Two drying lamps ride on the left side of a food printer's carriage, close above freshly printed food. This part carries them.

Heights are above the nozzle face; depths are forward of the gantry's face, in mm.

- Carriage side: three M4 spacers at depth 38, heights 27, 60 and 93. The head plate's edge, in the same plane, has M3 threads at height 6, depths 70 and 150. The head plate is set level before this part goes on, and can then stand up to 1 mm higher or lower against the spacers.
- Lamps: 220 g each, 63 deep, 101 high and 30 thick, centred at depths 76.5 and 143.5, height 71.5. Each is held by two M3x30 screws from outside, 38 above and below its centre; 3.5 of each screw comes out behind the lamp.
- Nothing may hang below the nozzle face.
- Peak acceleration 20 m/s², sideways.
- Ink mist, warm air, wiping with a damp cloth.
- 300 a year.

Ink mist and damp cloths so near to food speak for bare stainless steel: 304 needs no coat that could chip. The plate is flat, so it is laser-cut and tumbled.

The lamps' screws leave 3.5 mm for a thread. A 3 mm sheet, tapped directly, gives six turns of M3 and needs no nuts behind it. At 20 m/s² both lamps pull with 0.44 x 20 = 9 N, so strength does not decide anything.

The outline of 147 x 116 mm follows the fixings. The lower edge is 2 mm above the nozzle face, just low enough to take the two screws into the head plate. The rear edge lies 7 mm behind the spacers. Round clear holes of 4.5 and 3.4 mm would let the plate settle on spacers and head plate together only while these stand within 0.25 + 0.2 = 0.45 mm of their drawn heights. The head plate can be set 1 mm up or down, so round holes would fall 0.55 mm short. The three holes at the spacers are therefore upright slots, 4.5 mm wide and 6.5 mm long: they alone give (6.5 - 4) / 2 = 1.25 mm either way.

The part in CadQuery (millimetres):

```python
"""Lamp plate; x from its carriage side, y from the gantry's face (forward is negative), z from the printer's deck, 67 below the nozzle face."""

import cadquery as cq


def grid(xs, ys):
    return [(x, y) for x in xs for y in ys]


def both(size, middle=0):
    return middle - size, middle + size


def mid(span):
    return sum(span) / 2


def size(span):
    return abs(span[1] - span[0])


def row(number, pitch, middle=0):
    return [middle + (k - (number - 1) / 2) * pitch for k in range(number)]


PLATE_T = 3
M3 = 3
M4 = 4
CLEAR = {M3: 3.4, M4: 4.5}
BLOCK_H = 24
SADDLE_T = 10
BACK_T = 8
BACK_REAR = -BLOCK_H - SADDLE_T
CHEEK_SCREW_Y = BACK_REAR - BACK_T / 2
CHEEK_Y = (-160, -31)
CHEEK_SCREW_Z = row(3, 33, 127)
HEAD_PLATE_Z = (69, 77)
LAMP_PLATE_Y, LAMP_PLATE_TOP, LAMP_PLATE_SCREWS = -178, 185, grid((-150, -70), [73])
DRYER_Y = (-143.5, -76.5)
DRYER_Z = 138.5
DRYER_SCREW_Z = both(38)

DRYER_SCREWS = grid(DRYER_Y, [DRYER_Z + z for z in DRYER_SCREW_Z])

y, z = (LAMP_PLATE_Y, CHEEK_Y[1]), (HEAD_PLATE_Z[0], LAMP_PLATE_TOP)
plate = (
    cq.Workplane("YZ")
    .moveTo(mid(y), mid(z))
    .rect(size(y), size(z))
    .extrude(-PLATE_T)
    .edges("|X")
    .fillet(3)
    .pushPoints(grid([CHEEK_SCREW_Y], CHEEK_SCREW_Z))
    .slot2D(2 + CLEAR[M4], CLEAR[M4], 90)  # upright: the head plate is set up to 1 higher or lower
    .cutBlind(-PLATE_T)
    .pushPoints(LAMP_PLATE_SCREWS)
    .hole(CLEAR[M3])
    .pushPoints(DRYER_SCREWS)
    .hole(M3)
)

result = plate
```
